An underwater camera looks out through this window. It drops into a 48 mm bore in a plastic housing and rests on a ledge with a 36 mm opening; the seat's depth will follow the window. A screwed ring with a 44 mm opening keeps it in from outside, and the camera is pressed lightly on its inner face. It must seal in the bore by a 2 mm O-ring at 5 bar, and give a clear, undistorted view. Needed: 40 a year.

A flat disc gives an undistorted view straight ahead and is easy to polish. Cast acrylic is clear, tough and unharmed by sea water. I turn it from rod and polish both faces.

The sea presses the disc on to its ledge, so only the middle 36 mm is unsupported. At 10 mm thick the stress there is 1.24 x 0.5 x 18² / 10² = 2 MPa, low enough for a plastic under lasting load. The O-ring, not strength, sets the thickness. Its groove, 2.7 mm wide and 1.45 mm deep, runs round the middle of the rim and leaves a lip of 3.65 mm on either side, which does not chip easily.

The disc is 47.9 mm across, so it drops in with 0.1 mm of play. Chamfers of 0.5 mm protect the edges. Both faces are alike, and it fits either way round.

The model, in build123d:

```python
"""Pod window."""

from build123d import *

GROOVE_W = 2.7
GROOVE_DEEP = 1.5
LEAD_IN = 0.5
WINDOW_D = 48
WINDOW_T = 10


def groove(inner_d, outer_d, z, width):
    with BuildSketch(Plane.XY.offset(z)) as ring:
        Circle(outer_d / 2)
        Circle(inner_d / 2, mode=Mode.SUBTRACT)
    extrude(ring.sketch, amount=width, mode=Mode.SUBTRACT)


def stepped(start, outside, inside=0, edge=LEAD_IN):
    """Half the section of a turned piece from z = start: steps of (diameter, z at which it ends), corners chamfered."""
    def stairs(steps):
        return [(d / 2, z) for (d, end), begin in zip(steps, (start, *(e for _, e in steps))) for z in (begin, end)]

    corners = [Vector(p) for p in stairs(outside) + stairs(inside if isinstance(inside, tuple) else ((inside, outside[-1][1]),))[::-1]]
    points = []
    for before, here, after in zip(corners[-1:] + corners, corners, corners[1:] + corners[:1]):
        a, b = here - before, after - here
        if here.X and a.cross(b).Z > 0 and min(a.length, b.length) > 2 * edge - 0.01:
            points += [here - a.normalized() * edge, here + b.normalized() * edge]
        else:
            points.append(here)
    with BuildSketch(Plane.XZ) as section:
        Polygon(*points, align=None)
    return section.sketch


with BuildPart() as window:
    revolve(stepped(0, ((WINDOW_D - 0.1, WINDOW_T),)), Axis.Z)
    groove(WINDOW_D - 2 * GROOVE_DEEP, WINDOW_D, (WINDOW_T - GROOVE_W) / 2, GROOVE_W)

result = window.part
```
